A mast passes through the top of a robot, and spilt drinks must not follow it down. You design the seal for that gap. All sizes are from the mast's axis.

Inside is a cast hub, 53.7 mm across at this height. Three lugs about 12.3 mm wide stand out from it: two opposite ones reach 28.2 mm left and right, one reaches 31.2 mm to the rear. Outside is a square opening of about 76 mm, with 4 mm radii in its rear corners and square front corners. After the seal is on the hub, the rear and side walls arrive from behind, 7 mm high, and are lowered over it; the front wall then arrives from ahead. A cable bush leaves the hub just below, so the seal has to stay within the top 6 mm of the opening.

Nothing moves in use. The fit must forgive a millimetre of misplacement. 1,000 a year.

The gap is 7 to 11 mm at the middles of the four sides and wider in the corners, and both sides are castings or mouldings, so a soft block that fills it is simplest: closed-cell foam 6 mm thick, cut on a steel-rule die. Closed cells do not soak.

The outside is 80.5 mm square, 4.5 mm over the opening. The hole follows the hub and its three lugs, and is up to half a millimetre tight on them, so the foam is stretched on and stays put on the hub while the walls close in.

Its outer edge needs help in fitting. It stands about 2 mm proud of the rear and side walls, and their square lower edges would fold it down out of the gap as they are lowered. So a strip of thin plastic film, 30 mm high, is first drawn tight round the rear and sides, and its ends are taped together at the front, which is still open. The film pulls the corners in. Most of its height stands above the foam, and is leaned in toward the hub as the walls arrive, so that they pass outside it; they then slide down its smooth outside and press in what still bulges, where bare foam would catch. Once they are down, the tape is cut and the film pulled out upward, with a fingertip on the foam to keep it level.

The squeeze is about 18% beside the round hub, 20% at the side lugs and 26% at the rear lug, where the gap is narrowest. A shift of 1 mm still leaves every side pressed.

The part in CadQuery (millimetres):

```python
"""Mast seal. Closed-cell foam, stretched over the hub and squeezed inside the square opening. z = 0 is its underside, and -y its rear."""

import cadquery as cq

COVER_SLOT = 76
MAST_SEAL = COVER_SLOT + 4.5  # a strip of film guides the walls over its edge, and is then pulled out
MAST_SEAL_T = 6
COLLAR_HUB = 53
COLLAR_PAD = 28
COLLAR_SET_PAD = 31

seal = cq.Workplane("XY").rect(MAST_SEAL, MAST_SEAL).extrude(MAST_SEAL_T).edges("|Z").fillet(5)

hub = (
    cq.Workplane("XY")
    .circle(COLLAR_HUB / 2)
    .extrude(MAST_SEAL_T)
)
pads = cq.Workplane("XY").rect(2 * COLLAR_PAD - 0.5, 12).extrude(MAST_SEAL_T)
set_pad = (
    cq.Workplane("XY")
    .center(0, -(COLLAR_SET_PAD - 0.25) / 2)
    .rect(12, COLLAR_SET_PAD - 0.25)
    .extrude(MAST_SEAL_T)
)

result = seal.cut(hub).cut(pads).cut(set_pad)
```
